Two upright rods guide the plate nest of a microplate stacker's lift through a stroke of 53.5 mm, and 1,000 are needed a year. Measured down from the nest's underside in its lowest position, each rod runs in a ball bush of 8 mm bore from 0 to 24 mm, the guide has a stop shoulder at 26 mm, and the floor is at 85 mm. An M4 screw comes 8.5 mm into the rod from the nest, while another enters 7 mm from below and holds a 1 mm washer that must meet the shoulder at the top of the stroke, under a head 2.2 mm high; the nest carries 50 N, whose centre may lie 20 mm to one side.

Ball bushes need a hard, ground track, so the rod is 8 mm hardened shaft, cut to length, faced and tapped. The ground surface stays as bought.

The washer has to travel 53.5 mm up to a shoulder 26 mm below the nest, which sets the length at 79.5 mm. With washer and screw head the rod reaches 82.7 mm down and clears the floor by 2.3 mm.

An off-centre stack puts 50 x 20 = 1,000 N mm on the pair, 500 on each. Raised fully, a rod tilts by 500 x 53.5 / (210,000 x 201) = 0.0006 rad, or 0.04 mm at the end of a plate 64 mm away.

Both ends have M4 threads 11 mm deep, more than either screw needs, so the rod fits either way up. Chamfers of 0.3 mm lead it into the bush without harming the balls.

The part in CadQuery (millimetres):

```python
"""Lift rod, upright on its lower end at z = 0; its upper end meets the nest's underside.

NEST_Z0 and LIFT_STOP_Z are heights above the bench, with the nest in its lowest position.
"""

import cadquery as cq

LIFT = 53.5
NEST_Z0 = 119
LIFT_STOP_Z = NEST_Z0 - 26
LIFT_ROD = (8, NEST_Z0 - LIFT_STOP_Z + LIFT, [(4, 11), (4, 11)])
CHAMFER = 0.3


def rod(d, length, threads):
    bar = cq.Workplane("XY").circle(d / 2).extrude(length)
    bar = bar.faces("<Z or >Z").edges().chamfer(CHAMFER)
    for end, thread in zip(("<Z", ">Z"), threads):
        bar = bar.faces(end).workplane().hole(*thread)
    return bar


result = rod(*LIFT_ROD)
```
